A shaft-mounted gear unit needs an arm that stops its housing from turning. At the far end it carries a steel eye, 45 mm across and 26 mm long, with a rubber bush and the machine's pin in it.

Take the output shaft's axis as datum. The eye's centre is 160 mm away, and the eye's middle lies 4 mm outside the housing's output face. That face is 89 mm across, with six lobes 15 mm across that reach beyond it. Each lobe has an M8 tapped hole, 60° from the next on a 100 mm circle, and one of them points directly away from the motor. The 80 mm bore inside them must stay open for the machine's shaft. Customers' pins sit opposite the motor, straight above the shaft or straight below, and one arm has to serve all three.

The pin pushes with 1.5 kN at most, either way, square to the arm. Splashing water. 4,000 a year.

The load lies in the plane of the arm, so a flat plate is enough. S355 is laser-cut in one pass, holes included, and welds well to the eye.

The plate is 8 mm thick, which puts its middle 4 mm off the face, in line with the eye: the pin's force doesn't twist it. At the outermost bolt, 110 mm from the pin, the plate is 97 mm wide and sees 1,500 × 110 / (8 × 97² / 6) = 13 MPa.

Six holes would let the arm turn only in steps of 60°, and above or below needs 90°. Twelve 9 mm holes at 30° give all three positions, six in use at a time. The large end is 116 mm across, with an 80 mm opening for the shaft.

The small end cups the eye in a 45.04 mm seat that stops 2 mm short of its centre, with an edge for the weld on both faces.

CAD program (FreeCAD, mm):

```python
"""Torque arm."""

import math
import FreeCAD as App
import Part
from FreeCAD import Vector

CLEARANCE = {3: 3.4, 4: 4.5, 6: 6.6, 8: 9}
BOLT_CIRCLE = 100
ARM_L, ARM_T, ARM_D, ARM_OPENING, ARM_HOLES = 160, 8, 116, 80, 12
EYE_D = 45
ARM_TIP_D = 48


def polar(r, angle):
    return r * math.cos(math.radians(angle)), r * math.sin(math.radians(angle))


def tan(angle):
    return math.tan(math.radians(angle))


ARM_SEAT_D = EYE_D + 0.04
ARM_CUT_BACK = 2  # the horns beside the eye end short of its middle
ARM_LEAN = math.degrees(math.asin((ARM_D - ARM_TIP_D) / 2 / ARM_L))
ARM_FLANK = [polar(ARM_D / 2, 90 + ARM_LEAN), (ARM_CUT_BACK - ARM_L, ARM_TIP_D / 2 / math.cos(math.radians(ARM_LEAN)) + ARM_CUT_BACK * tan(ARM_LEAN))]

big, horn = ARM_FLANK
flanks = Part.makePolygon([
    Vector(big[0], big[1], 0),
    Vector(horn[0], horn[1], 0),
    Vector(horn[0], -horn[1], 0),
    Vector(big[0], -big[1], 0),
])
arc = Part.Arc(Vector(big[0], -big[1], 0), Vector(ARM_D / 2, 0, 0), Vector(big[0], big[1], 0))
outline = Part.Wire(flanks.Edges + [arc.toShape()])
arm = Part.Face(outline).extrude(Vector(0, 0, ARM_T))

cutters = [
    Part.makeCylinder(ARM_SEAT_D / 2, ARM_T + 2, Vector(-ARM_L, 0, -1)),
    Part.makeCylinder(ARM_OPENING / 2, ARM_T + 2, Vector(0, 0, -1)),
]
for i in range(ARM_HOLES):
    x, y = polar(BOLT_CIRCLE / 2, i * 360 / ARM_HOLES)
    cutters.append(Part.makeCylinder(CLEARANCE[8] / 2, ARM_T + 2, Vector(x, y, -1)))

result = arm.cut(cutters)
Part.show(result)
```
